Two toggle valves on the front of a probe station switch vacuum, 0.6 bar below atmosphere, to the wafer chuck and to the needle positioners. This part sits behind them inside a housing, feeds both from one house line and also serves a gauge. The valves' axes are 22 mm apart. Measured from the housing's front wall, each has an M8x0.75 thread, a waist from 9 to 13 mm that takes in the supply, and a 7.2 mm nose that ends at 16 mm and delivers to its outlet. The housing is 36 mm wide inside, and its rear cover lies 30 mm behind the front wall. The cover has a slot midway between the valves for two M5 fittings: the supply level with the valves, the gauge 13 mm higher. Both outlet hoses leave downward from M5 fittings. The yearly number is 60.

One drilled block replaces a set of tees and short hoses in a narrow housing. It is squared on the mill from aluminium to 35.6 x 30 x 34 mm, which leaves 0.4 mm of play across the housing and fills its depth. The valves screw straight into it.

A 2.5 mm cross drilling lies 11 mm behind the front, in the middle of both valves' waists, and meets the supply port between them. A second one comes down from the top and links the supply to the gauge port. M3 set screws shut the outer ends of both. The block stands 7 mm above the gauge port's axis, so that the upper plug's thread ends before it reaches that port.

Each valve bore runs on to 21 mm, 5 mm past the valve's nose. The outlet is drilled up into that chamber from below, 19 mm behind the front, beyond the nose that parts it from the supply.

The model, in build123d:

```python
"""Valve block. The inlet feeds the gauge and the waist of both valves; each valve's nose opens to an outlet below.

The origin lies level with the valves' axes, at the housing's left side and on the outer face of its front wall.
The block starts behind that wall, at y = 4, so each y is 4 mm more than the depth behind the front.
"""

from build123d import *

UP = (0, 0, 1)
DOWN = (0, 0, -1)
LEFT = (-1, 0, 0)
FRONT = (0, -1, 0)
BACK = (0, 1, 0)
PANEL_D = 34
PANEL_FRONT = 4
TOGGLES = (9.5, 31.5)
TOGGLE_Z = 92
VALVE_BLOCK = ((3.2, 38.8), (PANEL_FRONT, PANEL_D), (78, 112))
SUPPLY_X, SUPPLY_Y, OUTLET_Y, GAUGE_PORT_Z = 20.5, 15, 23, 105
CUT = Mode.SUBTRACT
STANDING = (Align.CENTER, Align.CENTER, Align.MIN)


def block(x, y, z, mode=Mode.ADD):
    with Locations((min(x), min(y), min(z))):
        Box(*(abs(b - a) for a, b in (x, y, z)), align=Align.MIN, mode=mode)


def aim(point, way, across=None):
    """A place whose z points that way."""
    return Plane(point, x_dir=across, z_dir=way).location


def drilled(points, way, *steps):
    """Holes that enter at the points and run that way, in (diameter, depth) steps."""
    with Locations(*[aim(p, way) for p in points]):
        for d, depth in steps:
            Cylinder(d / 2, depth, align=STANDING, mode=CUT)


(left, right), (front, rear), (bottom, top) = VALVE_BLOCK
bottom, top = bottom - TOGGLE_Z, top - TOGGLE_Z
with BuildPart() as body:
    block((left, right), (front, rear), (bottom, top))
    drilled([(x, front, 0) for x in TOGGLES], BACK, (8, 8), (7.25, OUTLET_Y + 2 - front))
    drilled([(x, OUTLET_Y, bottom) for x in TOGGLES], UP, (5, 6), (4.2, -bottom))
    drilled([(SUPPLY_X, rear, z) for z in (0, GAUGE_PORT_Z - TOGGLE_Z)], FRONT, (5, 6), (4.2, rear - SUPPLY_Y + 2))
    drilled([(right, SUPPLY_Y, 0)], LEFT, (3, 4.5), (2.5, right - TOGGLES[0]))
    drilled([(SUPPLY_X, SUPPLY_Y, top)], DOWN, (3, 4.5), (2.5, top))

result = body.part
```
